In a traction battery, a bar across the cell tops keeps the cells down, and this part gives the bar a fixing between its ends. It stands where four plastic cells meet. The gaps there are 17 mm one way and 6 mm the other, and the cells' upright edges are rounded to 6 mm. Below, in the wider gap, is the top edge of a 5 mm steel divider; the bar's underside is 119 mm above it. An M10 x 35 bolt comes down through a 2 mm washer and the 12 mm bar. A jolt of 1 g lifts with about 0.5 kN per fixing. Some acid mist is possible. With six in each cart, 360 are made a year.

The crossing of the gaps leaves room for something round. A bar of 18 mm passes the cells' rounded edges with 2 mm to spare, while a square one of the same width would touch them.

The post is sawn from S235 to 119 mm, so the clamp bar seats on its top. It is welded to the divider and painted with the tray.

Of the 35 mm bolt, 21 mm reaches into the post. The M10 thread is 28 mm deep, so the bolt clamps before it bottoms. A wall of 4 mm remains round the thread. The load of 0.5 kN is trifling for it; the diameter comes from the thread and from the room between the cells.

CAD program (CadQuery, mm):

```python
"""Clamp post. It stands on a divider, where four cells meet."""

import cadquery as cq

CLEARANCE = 50
CELL_H = 315
TRAY_T = 5
DIVIDER_H = 200
TRAY_FLOOR = CLEARANCE + TRAY_T
CELL_TOP = TRAY_FLOOR + CELL_H
BAR_Z = CELL_TOP + 4
BAR_POST_D = 18
BAR_POST_TAP = 28
BAR_POST_H = BAR_Z - TRAY_FLOOR - DIVIDER_H

result = (
    cq.Workplane("XY")
    .circle(BAR_POST_D / 2)
    .extrude(BAR_POST_H)
    .faces(">Z")
    .workplane()
    .circle(10 / 2)
    .cutBlind(-BAR_POST_TAP)
)
```
